Datum: the point on the worm's axis nearest the wheel's axis; z towards the motor.

- Job: drive a bronze wheel of 30 teeth at 15:1 from a motor at 3000 rpm.
- Wheel: axis 31 mm away at 90°; 50.8 across, 50 at the throat. Its gaps wrap a pitch cylinder of 15, right hand, axial pitch 4.81, 2.55 wide there, flanks at 20°, bottoms 21.6 from the wheel's axis.
- Motor shaft: 7.976 across from z −12.5 to 22.7, where a 10 mm shoulder begins. A 3 mm cross hole lies at z 17.5.
- Room: 25 across.
- Loads, with the gears warm: 0.4 N m and 188 N of thrust, either way; 0.9 N m and 423 N for 2 s.
- Greased for life. 10,000 a year.

Thirty teeth at 15:1 call for two starts, so the lead is 9.62. The tip circle of 18 leaves just under 0.4 to the bottoms of the wheel's gaps, and the root circle of 11.4 leaves 0.3 to its throat. At the throat the wheel's tips cross the pitch cylinder over 2 x √(25² − 23.5²) = 17 mm; the thread is 25 long and chamfered at both ends.

Sliding contact wants a hard, smooth flank on a tough core. The worm is turned from 16MnCr5, case-hardened, then polished.

A hub reaches towards the motor for the cross pin. It is 11.2 across, just under the thread's root, so the cutting tool runs out freely. It stops at 22.5, 0.2 short of the shoulder, so the pin hole sets the position.

The 8 mm bore slides on with 0.024 clearance for a retaining compound. At peak the pin sees about 240 N in each of its two shear planes, even without the bond.

CAD program (CadQuery, mm):

```python
"""Worm."""

from math import asin, cos, degrees, pi, radians, tan
import cadquery as cq

LEAD_IN = 0.5
MODULE = 1.5
PRESSURE_ANGLE = 20
STARTS = 2
WORM_PITCH_R, TIP_CLEARANCE = 7.5, 0.3
WORM_TIP_R, WORM_ROOT_R = WORM_PITCH_R + MODULE, WORM_PITCH_R - MODULE - TIP_CLEARANCE
WORM_L, WORM_HUB_R, WORM_HUB_END, WORM_BORE_R = 25, 5.6, 22.5, 4
WORM_PIN_Z = 17.5
WORM_PIN_D = 3
LEAD_ANGLE = degrees(asin(STARTS * MODULE / (2 * WORM_PITCH_R)))
AXIAL_MODULE = MODULE / cos(radians(LEAD_ANGLE))
WORM_LEAD, THREAD_W, FLANK_SLOPE = STARTS * pi * AXIAL_MODULE, pi * AXIAL_MODULE / 2, tan(radians(PRESSURE_ANGLE))
WORM_ROOT_W = THREAD_W - 2 * (WORM_PITCH_R - WORM_ROOT_R) * FLANK_SLOPE

WORM_OUTSIDE = [(WORM_TIP_R - 1.5, -WORM_L / 2), (WORM_TIP_R, 1.5 - WORM_L / 2), (WORM_TIP_R, WORM_L / 2 - 1.5), (WORM_TIP_R - 1.5, WORM_L / 2),
                (WORM_HUB_R, WORM_L / 2), (WORM_HUB_R, WORM_HUB_END - LEAD_IN), (WORM_HUB_R - LEAD_IN, WORM_HUB_END)]
WORM_INSIDE = [(WORM_BORE_R + LEAD_IN, WORM_HUB_END), (WORM_BORE_R, WORM_HUB_END - LEAD_IN), (WORM_BORE_R, LEAD_IN - WORM_L / 2), (WORM_BORE_R + LEAD_IN, -WORM_L / 2)]

# the flanks are finish-turned, case-hardened and then polished to Ra 0.2, in place of thread grinding
top = WORM_TIP_R + 0.3
wide = WORM_ROOT_W / 2 + (top - WORM_ROOT_R) * FLANK_SLOPE
turn = cq.Wire.makeHelix(WORM_LEAD, WORM_LEAD, WORM_PITCH_R)
groove = (
    cq.Workplane("XZ")
    .polyline([(WORM_ROOT_R, -WORM_ROOT_W / 2), (top, -wide), (top, wide), (WORM_ROOT_R, WORM_ROOT_W / 2)])
    .close()
    .sweep(cq.Workplane(obj=turn), isFrenet=True)
)

worm = (
    cq.Workplane("XZ")
    .polyline(WORM_OUTSIDE + WORM_INSIDE)
    .close()
    .revolve(360, (0, 0, 0), (0, 1, 0))
    .rotate((0, 0, 0), (0, 0, 1), 40)
)
for k in range(-2 * STARTS, 2 * STARTS):
    worm = worm.cut(groove.translate((0, 0, k * WORM_LEAD / STARTS)))

pin_hole = cq.Workplane("YZ", origin=(0, 0, WORM_PIN_Z)).circle(WORM_PIN_D / 2).extrude(WORM_TIP_R, both=True)
worm = worm.cut(pin_hole)

result = worm
```
